A machine's pressing head hangs from one upright steel column, a rectangular tube 200 wide, 80 deep, wall 10. We need its foot, which joins the tube to a ground steel base plate 35 thick. The base plate will be drilled to suit.

The column's centre stands 56 in front of the base plate's rear edge. A fixed cover over another drive ends 89 in front of that centre. The plate which that drive moves comes back to 46 in front of the centre, with its underside 65 above the base plate. To the sides there is space. The head loads the joint with up to 300 N m, forward or backward.

Squareness matters most: the column carries the head's guide rails, and it must come back to the same place after being taken off for repair. The tube is mild steel and will be stress-relieved together with whatever is welded to it. Only four columns a year are built.

Since the tube is welded on, the foot is S235 too, laser-cut from 25 plate to 330 x 110. The 15 mm left in front of and behind the tube is room for the weld, and the rear edge stays 1 mm inside the base plate's.

Welding pulls any plate out of flat. So the sole is faced first with grinding stock left, and ground square to the column after welding and stress relief. The finished thickness is 23, so the other drive's plate passes 42 above the foot's front edge.

Four M12 screws stand at 280 x 70, well outside the tube, where a key reaches them. Tipping about the foot's edge, 300 N m on the far pair is 300 / 0.09 / 2 = 1.7 kN per screw, little for an M12. Two 10 mm dowel holes lie on the centreline, 280 apart. They are reamed after welding, and bring the column back to its place after a repair.

The part in FreeCAD (millimetres):

```python
"""Column foot."""

import FreeCAD as App
import Part
from FreeCAD import Vector


def corners(dx, dy, x=0, y=0):
    return [(x + i * dx / 2, y + j * dy / 2) for i in (-1, 1) for j in (-1, 1)]


def at_z(points, z):
    return [(x, y, z) for x, y in points]


CLEAR = {2: 2.4, 3: 3.4, 4: 4.5, 5: 5.5, 6: 6.6, 8: 9, 10: 11, 12: 13.5}  # ISO 273 clearance holes
COLUMN_FOOT = (330, 110)
COLUMN_FOOT_T = 23
COLUMN_SCREWS = corners(280, 70)
COLUMN_DOWELS = [(-140, 0), (140, 0)]


def holes(shape, points, d, depth):
    """Round holes down into a face that looks up. A thread is drawn at its major diameter."""
    for x, y, z in points:
        shape = shape.cut(Part.makeCylinder(d / 2, depth, Vector(x, y, z - depth)))
    return shape


def pad(size, radius, z):
    """A rounded rectangle between two heights."""
    dx, dy = size
    box = Part.makeBox(dx, dy, abs(z[1] - z[0]), Vector(-dx / 2, -dy / 2, min(z)))
    upright = [e for e in box.Edges if e.BoundBox.ZLength > 1]
    return box.makeFillet(radius, upright)


foot = pad(COLUMN_FOOT, 10, (0, COLUMN_FOOT_T))
foot = holes(foot, at_z(COLUMN_SCREWS, COLUMN_FOOT_T), CLEAR[12], COLUMN_FOOT_T)
foot = holes(foot, at_z(COLUMN_DOWELS, COLUMN_FOOT_T), 10, COLUMN_FOOT_T)

result = foot
Part.show(result)
```
